- Where it works: a linear actuator hangs between two brackets on short pins, so that it can line itself up. This part lies between pin and bracket.
- Bracket: aluminium, 16 mm thick, with a 30 mm through bore. The bore's lead-in is on the actuator's side.
- Pin: steel, 19.95 mm in diameter, fixed to the actuator and reaching through the bracket.
- Gap between the bracket and the actuator's painted side face: 1.5 mm.
- Load: 2.9 kN across the pin, in pulses.
- Motion: fractions of a degree, with no regular turning.
- Nobody will grease it.
- Two per gun, 600 a year.

Small movements under a pulsing load, without grease, would fret an aluminium bore, so the pin runs in phosphor bronze. The bush is turned in one piece with its flange.

The outside is 30.05 mm for a press fit in the 30 mm bore, and a 0.5 mm chamfer starts it. The bore is 20 mm. With the flange, about 17 mm of it bears: 2,900 N over 20 × 17 mm is 8.5 MPa, low for bronze.

The bush goes in from the actuator's side. Its 36 mm flange then lies in the 1.5 mm gap and keeps the bracket off the actuator's face. At 1.4 mm thick it leaves 0.1 mm, so the actuator is located sideways but can still tilt. The flange also cannot work its way out, because the actuator stands in front of it.

The part in build123d (millimetres):

```python
"""Trunnion bush."""

from build123d import *

LEAD_IN = 0.5
PRESS_FIT = 0.05
PLATE_GAP = 125
INNER = PLATE_GAP / 2
ACTUATOR_W = 90
TRUNNION_T = 16
PIN_D = 20
BUSH_D = 30
BUSH_FLANGE_D = 36
ON_BASE = (Align.CENTER, Align.CENTER, Align.MIN)
HANGING = (Align.CENTER, Align.CENTER, Align.MAX)


def rims(part, *circles):
    """The round edges of a turned piece with these (diameter, z)."""
    return [e for e in part.edges().filter_by(GeomType.CIRCLE)
            if any(abs(2 * e.radius - d) < 1e-3 and abs(e.arc_center.Z - z) < 1e-3 for d, z in circles)]


d, flange_t = BUSH_D + PRESS_FIT, INNER - TRUNNION_T - ACTUATOR_W / 2 - 0.1
with BuildPart() as bush:
    Cylinder(d / 2, TRUNNION_T, align=ON_BASE)
    Cylinder(BUSH_FLANGE_D / 2, flange_t, align=HANGING)
    Hole(PIN_D / 2)
    chamfer(rims(bush.part, (d, TRUNNION_T), (PIN_D, TRUNNION_T)), LEAD_IN)

result = bush.part
```
